On a server lift's platform, a sliding shelf carries the server sideways into a 19 inch rack. Design the shelf.

Datum: the shelf's middle; x is the sliding direction.
- It must pass between rack posts 450 mm apart, and between two fixed strips 374 mm apart.
- It rides on four guide blocks, 50 × 42 mm, at x ±35, y ±116. Their tops are 7 mm below the strips' tops. Each has two M5 threads at 16 mm either side of its middle in y.
- A lock hangs below on two M6 screws, at x 0, y −21 and 69.
- The server must rest on the shelf alone, clear of the strips, and slide over it without catching.
- Travel 152 mm each way. The lift's base is 626 mm wide.
- Load: 227 kg in the middle, or 100 kg on the edge at either end.
- 400 a year.

The end load sets the thickness. The guide blocks end 60 mm from the middle, so the shelf sticks out by 245 mm beyond them, and 100 kg on its edge makes 981 N × 245 mm = 240 Nm. A 10 mm plate, 372 mm deep, then sees 39 MPa and sags about 2 mm. The same thickness lifts the top 3 mm above the fixed strips, so a chassis touches only the shelf.

At 372 mm deep it has 1 mm to each strip and 39 mm to each rack post. It is 610 mm long, within the width of the base.

I choose 6061-T6 aluminium: in steel this plate would weigh 18 kg, not 6, all of it lifted each time. It is laser-cut and anodised. All ten screws are countersunk, so nothing stands in the way of a sliding server.

The model, in FreeCAD:

```python
"""Shelf. The origin is the middle of its top face; the plate lies below it."""

import FreeCAD as App
import Part
from FreeCAD import Vector

SIDES = (1, -1)
CLEAR = {4: 4.5, 5: 5.5, 6: 6.6, 8: 9, 10: 11, 12: 13.5}

TABLE_W = 610
SHELF_Y = 251
SHELF_D = 372
SHELF_T = 10
GUIDE_Y = (135, 367)
BLOCK_PITCH = 32
BLOCK_X = 35
LOCK_Y = 265
BLOCKS = [(s * BLOCK_X, y - SHELF_Y) for y in GUIDE_Y for s in SIDES]
BLOCK_SEATS = [(x, y + s * BLOCK_PITCH / 2) for x, y in BLOCKS for s in SIDES]
LOCK_SCREWS = [(0, LOCK_Y - 35 - SHELF_Y), (0, LOCK_Y + 55 - SHELF_Y)]
DOWN = Vector(0, 0, -1)

plate = Part.makeBox(
    TABLE_W, SHELF_D, SHELF_T, Vector(-TABLE_W / 2, -SHELF_D / 2, -SHELF_T)
)
plate = plate.makeFillet(3, [e for e in plate.Edges if e.BoundBox.ZLength > SHELF_T / 2])

holes = []
for points, size in ((BLOCK_SEATS, 5), (LOCK_SCREWS, 6)):
    head_r = 1.12 * size
    for x, y in points:
        holes.append(Part.makeCylinder(CLEAR[size] / 2, SHELF_T + 2, Vector(x, y, 1), DOWN))
        # 90 degree countersink: as deep as its radius
        holes.append(Part.makeCone(head_r, 0, head_r, Vector(x, y, 0), DOWN))

result = plate.cut(holes)
Part.show(result)
```
